Under a camera drone, a vertical 25 mm tube carrying the camera meets the end of a horizontal one. Two plates, 31 mm apart, hold both tubes between split clamps. Design the plate on the side of the screw heads; 500 are needed a year.

From the crossing of the tube axes, with x along the horizontal tube and y along the vertical one:
- M3 clamp screws pass at x = −15.5, 15.5, 23.5 and 31.5, each at y = ±15.5.
- The horizontal tube starts at x = 20. It has a 4 mm cross hole at x = 64, square to the plates.
- In a hard landing the 2 kg payload pulls with 235 N along y, at x = 115. Both plates share this.
- The two clamps on the horizontal tube must not be pried open.

The horizontal tube's clamps are only 8 mm apart. The landing moment about them is 235 N × 87.5 mm = 20.6 N m, which would put some 2,600 N on each. A tongue therefore runs out to the tube's cross hole and takes a 4 mm spring pin. At 36.5 mm from the clamps the pin carries 563 N, half of it in this plate: 35 MPa on 4 × 2 mm.

The tongue narrows towards the pin. Where it is 8 mm wide, 6 mm short of the pin, it bends at about 79 MPa, far below the alloy's yield of 503.

Laser-cut 2 mm 7075-T6 is enough, anodised. Two bars 9.6 mm wide follow the rows of screws, and a crosspiece joins them at the horizontal tube's clamps. The area over the vertical tube stays open to save weight. Screw holes are 3.2 mm.

The model, in CadQuery:

```python
"""Elbow plate."""

import cadquery as cq

PLATE = 2
M3_HOLE = 3.2
EYE = 4.8  # radius of the plate round a screw, as on the opposite plate, whose clinch nuts ask this edge distance
CORNER = 2
CLAMP = 15.5  # from a tube's axis to the clamp's screws, and to its faces
CLAMP_STEP = 8  # clamps side by side
TUBE_PIN_D = 4
ELBOW_PIN = 64  # from the down tube's axis to the pin through the top tube


def clamp_holes(*stations):
    """The screws of clamps that stand along x."""
    return [(x, y) for x in stations for y in (-CLAMP, CLAMP)]


TEE_CLAMPS = (CLAMP + CLAMP_STEP, CLAMP + 2 * CLAMP_STEP)
TEE_HOLES = clamp_holes(-CLAMP, CLAMP, *TEE_CLAMPS)

bars = (
    cq.Workplane("XY")
    .pushPoints(clamp_holes((TEE_CLAMPS[1] - CLAMP) / 2))
    .slot2D(TEE_CLAMPS[1] + CLAMP + 2 * EYE, 2 * EYE)
    .extrude(PLATE)
)
web = (
    cq.Workplane("XY")
    .moveTo(TEE_CLAMPS[0], 0)
    .rect(2 * CLAMP_STEP - EYE, 2 * CLAMP)
    .extrude(PLATE)
)
arm = (
    cq.Workplane("XY")
    .polyline([(TEE_CLAMPS[0], -CLAMP), (ELBOW_PIN, -CORNER), (ELBOW_PIN, CORNER), (TEE_CLAMPS[0], CLAMP)])
    .close()
    .extrude(PLATE)
)
pin_eye = cq.Workplane("XY").moveTo(ELBOW_PIN, 0).circle(EYE + 1).extrude(PLATE)

# the inner corners lie between the rows of screws, short of the pin
plate = (
    bars.union(web)
    .union(arm)
    .union(pin_eye)
    .edges("|Z")
    .edges(cq.selectors.BoxSelector((0, -CLAMP, -PLATE), (ELBOW_PIN, CLAMP, 2 * PLATE)))
    .fillet(CORNER)
)

plate = (
    plate.faces(">Z")
    .workplane(origin=(0, 0, 0))
    .pushPoints(TEE_HOLES)
    .hole(M3_HOLE)
    .faces(">Z")
    .workplane(origin=(0, 0, 0))
    .pushPoints([(ELBOW_PIN, 0)])
    .hole(TUBE_PIN_D)
)

result = plate
```
